- Sets how deep a bevel gear meshes in a robot's wrist. It is chosen or ground during assembly.
- Lies on a 50 mm shaft between the gear's shoulder, 54 mm in diameter, and the inner ring of a ball bearing, 50 × 65 × 7.
- The nominal gap is 0.5 mm.
- It must not touch the bearing's outer ring or shield, which begin above 55 mm.
- Thrust from the gear: about 350 N.
- Runs in grease. Three per robot, 900 a year.

This is a plain ring whose only exact size is its thickness. I cut it by laser from stainless shim stock of 0.8 mm, and the fitter grinds it to suit the gear's tightest tooth. Grinding only thins it: a ring of 0.5 mm, the nominal gap, would have nothing to spare, and where the gap comes out larger the gear would mesh too shallow. At 0.8 mm there is 0.3 mm to grind off at the nominal gap, and the ring can fill any gap up to 0.8 mm. Stainless stock is flat as bought and cannot rust in the store.

The outside is 54 mm, the same as the gear's shoulder. That supports the ring over its whole width and keeps it clear of the bearing's shield. The bore is 50.3 mm, so it slides over the ground shaft without scraping it.

The ring left is 1.85 mm wide, with an area of about 300 mm². A thrust of 350 N gives little more than 1 MPa, so it needs no hardening.

The part in OpenSCAD (millimetres):

```openscad
// Shim 50.

$fn = 192;

shim = 0.5;  // nominal gap
shim_spare = 0.3;  // to grind off at the nominal gap, to suit at assembly
seat = 50;
outside = 54;

eps = 0.01;

difference() {
    cylinder(d = outside, h = shim + shim_spare);
    translate([0, 0, -eps])
        cylinder(r = seat / 2 + 0.15, h = shim + shim_spare + 2 * eps);
}
```
